A hopping robot's leg is swung by two air cylinders, and each ends in a rod end that must be held at the inner corner of a square cage post. Design the bracket; two are needed.

Take the post's inner corner, at the height of its mounting screws, as the datum.

- Post: one M4 screw in each of the two faces, 15 mm from the corner.
- Rod end: its eye is vertical, 10 mm out from each face, and its centre is 4 mm above the datum. The ball is 8 mm high with a 5 mm bore. The head around it is 16 mm across and 6 mm high.
- The cylinder leaves along the diagonal, turns ±13° in plan and tilts up to 7°.
- Force: 120 N, push or pull.
- Dry indoor use.

An angle that wraps the post's corner takes the diagonal force on both faces. It is milled from 6061-T6 plate, with legs 4 mm thick and 21 mm long, and a 5 mm relief so the post's corner can't hold it off.

A 12 mm wide lug runs out along the diagonal to the eye, blended into the legs with 5 mm radii. It has an M5 thread through its 10 mm depth, so the eye's screw needs no nut.

The legs' outer faces are only 6 mm from the eye's axis and the head has a radius of 8 mm. A 29 mm pocket therefore clears the legs above the seat.

The ball stands on a boss, 8 mm across and 1 mm high. On a plain seat, the head's edge at 7° of tilt would come within 0.05 mm of the metal. The boss adds a full millimetre.

The part in FreeCAD (millimetres):

```python
"""Hip anchor."""

import FreeCAD as App
import Part
from FreeCAD import Vector
from math import sqrt

CLEAR = {3: 3.4, 4: 4.5, 5: 5.5}
POST = 30
POST_H = 400
POST_PITCH = 36.5
STATIONS = [POST_H / 2 + k * POST_PITCH for k in range(-5, 6)]
HIP_Z = 388
COLLAR_DROP = 184
ROD_END_W = 8
ANCHOR_Z = STATIONS[5]
ANCHOR_OUT, ANCHOR_LEG, ANCHOR_T, ANCHOR_LUG_D, ANCHOR_RELIEF_D = 10, 21, 4, 12, 5
ANCHOR_BOTTOM, ANCHOR_TOP, ANCHOR_ROOM_D, ANCHOR_R = -10, 5, 29, 5
ANCHOR_BOSS_D, ANCHOR_BOSS_H = 8, 1  # under the ball, so that the rod end tilts freely
ANCHOR_SEAT = HIP_Z - COLLAR_DROP - ROD_END_W / 2 - ANCHOR_Z
X = Vector(1, 0, 0)
Y = Vector(0, 1, 0)

root = ANCHOR_T - ANCHOR_LUG_D / sqrt(2)


def anchor_outline():
    """The post's corner is the origin; the post fills x < 0, y < 0."""
    near = ANCHOR_OUT - ANCHOR_LUG_D / 2 / sqrt(2)
    far = ANCHOR_OUT + ANCHOR_LUG_D / 2 / sqrt(2)
    sides = Part.makePolygon([
        Vector(near, far, 0),
        Vector(root, ANCHOR_T, 0),
        Vector(-ANCHOR_LEG, ANCHOR_T, 0),
        Vector(-ANCHOR_LEG, 0, 0),
        Vector(0, 0, 0),
        Vector(0, -ANCHOR_LEG, 0),
        Vector(ANCHOR_T, -ANCHOR_LEG, 0),
        Vector(ANCHOR_T, root, 0),
        Vector(far, near, 0),
    ])
    lug_end = Part.Arc(Vector(far, near, 0), Vector(far, far, 0), Vector(near, far, 0))
    return Part.Face(Part.Wire(sides.Edges + [lug_end.toShape()]))


height = ANCHOR_TOP - ANCHOR_BOTTOM
anchor = anchor_outline().translated(Vector(0, 0, ANCHOR_BOTTOM)).extrude(Vector(0, 0, height))

# Round the roots of the lug
middle = (ANCHOR_TOP + ANCHOR_BOTTOM) / 2
roots = [Vector(ANCHOR_T, root, middle), Vector(root, ANCHOR_T, middle)]
edges = [e for e in anchor.Edges if any(e.CenterOfMass.distanceToPoint(p) < 0.01 for p in roots)]
anchor = anchor.makeFillet(ANCHOR_R, edges)

# Relief for the post's corner
relief = Part.makeCylinder(ANCHOR_RELIEF_D / 2, height, Vector(0, 0, ANCHOR_BOTTOM))

# Screw hole, and room for the rod end around the boss
bore = Part.makeCylinder(5 / 2, height, Vector(ANCHOR_OUT, ANCHOR_OUT, ANCHOR_BOTTOM))
floor = Vector(ANCHOR_OUT, ANCHOR_OUT, ANCHOR_SEAT - ANCHOR_BOSS_H)
room = Part.makeCylinder(ANCHOR_ROOM_D / 2, ANCHOR_TOP - floor.z, floor)
room = room.cut(Part.makeCylinder(ANCHOR_BOSS_D / 2, ANCHOR_BOSS_H, floor))

# Screw holes into the post
holes = [
    Part.makeCylinder(CLEAR[4] / 2, ANCHOR_T, Vector(0, -POST / 2, 0), X),
    Part.makeCylinder(CLEAR[4] / 2, ANCHOR_T, Vector(-POST / 2, 0, 0), Y),
]

for tool in [relief, room, bore] + holes:
    anchor = anchor.cut(tool)

result = anchor.removeSplitter()
Part.show(result)
```
